A 100 W servo lies across the forearm of a robot and drives the wrist by a toothed belt. I need the piece that holds the motor and lets the belt be tensioned.

The motor is 40 square, with a 30 mm pilot and M4 clearance holes on a 46 circle; two opposite ones are used, and their screws come from the motor's side. Its face lies level with the forearm's flat side, and its body hangs in a 60 mm round window. The forearm has two M4 threads, 35 to each side of the window's centre, square to the belt. The pulley begins 9.5 mm out from the motor's face.

The belt is a 3 mm pitch one, and its centre distance should adjust by 1.5 mm each way. It pulls with about 32 N at peak torque. Under the cover there's room for 50 along the belt and 90 across. 60 a year.

Everything this piece does lies in one plane, so it's a flat plate: 4 mm aluminium 6061, laser-cut and anodised, with only the motor's two M4 threads made afterwards in a jig.

It measures 42 x 82 mm, so it spans the 60 mm window and reaches the forearm's threads at 35 to each side. At those places it has slots 4.5 wide with 3 mm of travel along the belt. That gives the 1.5 mm each way: slide the motor, then tighten two screws.

A 30.4 mm hole takes the motor's pilot. Four millimetres gives the M4 screws a thread as long as their diameter, enough for a 32 N pull, and leaves 5.5 mm under the pulley.

CAD program (CadQuery, mm):

```python
"""Motor plate 5."""

import math
import cadquery as cq

MOTOR_W = {"circle": 46, "screw": 4, "pilot": 30}  # axes 4, 5 and 6
MOTOR_PLATE_T = 4
SLOT_TRAVEL = 3
PLATE_5 = (42, 82)
PLATE_5_SCREWS = 35
CLEAR = {3: 3.4, 4: 4.5, 5: 5.5, 6: 6.6, 8: 9, 10: 11, 12: 13.5}


def ring(diameter, count, first=0):
    """Points evenly spaced on a circle."""
    return on_circle(diameter, [first + 360 * k / count for k in range(count)])


def on_circle(diameter, angles):
    return [(diameter / 2 * math.cos(math.radians(a)), diameter / 2 * math.sin(math.radians(a))) for a in angles]


def motor_spots(m):
    return ring(m["circle"], 2, 45)


PLATE_5_SPOTS = [(0, -PLATE_5_SCREWS), (0, PLATE_5_SCREWS)]


def motor_plate(size, corner, slots):
    """A plate with the small motor's face about its origin, and two slots that tension the belt."""
    plate = (
        cq.Workplane("XY")
        .rect(*size)
        .extrude(MOTOR_PLATE_T)
        .edges("|Z")
        .fillet(corner)
    )
    pilot = cq.Workplane("XY").circle(MOTOR_W["pilot"] / 2 + 0.2).extrude(MOTOR_PLATE_T)
    tension = (
        cq.Workplane("XY")
        .pushPoints(slots)
        .slot2D(SLOT_TRAVEL + CLEAR[4], CLEAR[4])
        .extrude(MOTOR_PLATE_T)
    )
    screws = (
        cq.Workplane("XY")
        .pushPoints(motor_spots(MOTOR_W))
        .circle(MOTOR_W["screw"] / 2)
        .extrude(MOTOR_PLATE_T)
    )
    return plate.cut(pilot).cut(tension).cut(screws)


def make_motor_plate_5():
    return motor_plate(PLATE_5, 4, PLATE_5_SPOTS)


result = make_motor_plate_5()
```
